When a user tightens the knob on this centrifuge lid, the lid must come straight down and not be dragged round. Design what goes between them.

The knob has a 40 mm stem and a flat head 57 mm across, whose flutes cut in to 49.5 mm. The lid's hole is 41.1 mm at its mouth, with a slightly rounded edge, and the flat around it reaches 74 mm. With the lid shut, the gap between the two flats is 1.0 mm. That gap also sets how far an O-ring further down is squeezed, nominally 0.4 mm, so it has to stay constant. The thrust is up to 500 N. The rotor runs at 15,000 rpm, and the lid is autoclaved at 121 °C with the knob slack. No lubricant should be needed here.

PTFE slides dry on anodised aluminium and stands the autoclave. The washer is a plain flat ring, turned and parted from tube.

The bore is 40.3 mm, 0.15 mm clear of the stem all round, which keeps the washer centred. At 47 mm outside it stays under the knob's head and bears on about 375 mm² of the lid. At 500 N that is 1.3 MPa, which squeezes 1 mm of PTFE by only about 0.003 mm. Spin adds at most 2,200 x 1,571² x 0.0235² = 3 MPa of hoop stress, highest at the bore, which the ring can bear.

Thickness is the size that matters: any error goes straight into the O-ring's 0.4 mm squeeze. It is 1 mm, with its two faces held to each other within 0.03.

CAD program (CadQuery, mm):

```python
"""Slip washer."""

import cadquery as cq

WASHER_D, WASHER_BORE, WASHER_T = 47, 40.3, 1  # PTFE slip washer

result = (
    cq.Workplane("XY")
    .circle(WASHER_D / 2)
    .circle(WASHER_BORE / 2)
    .extrude(WASHER_T)
)
```
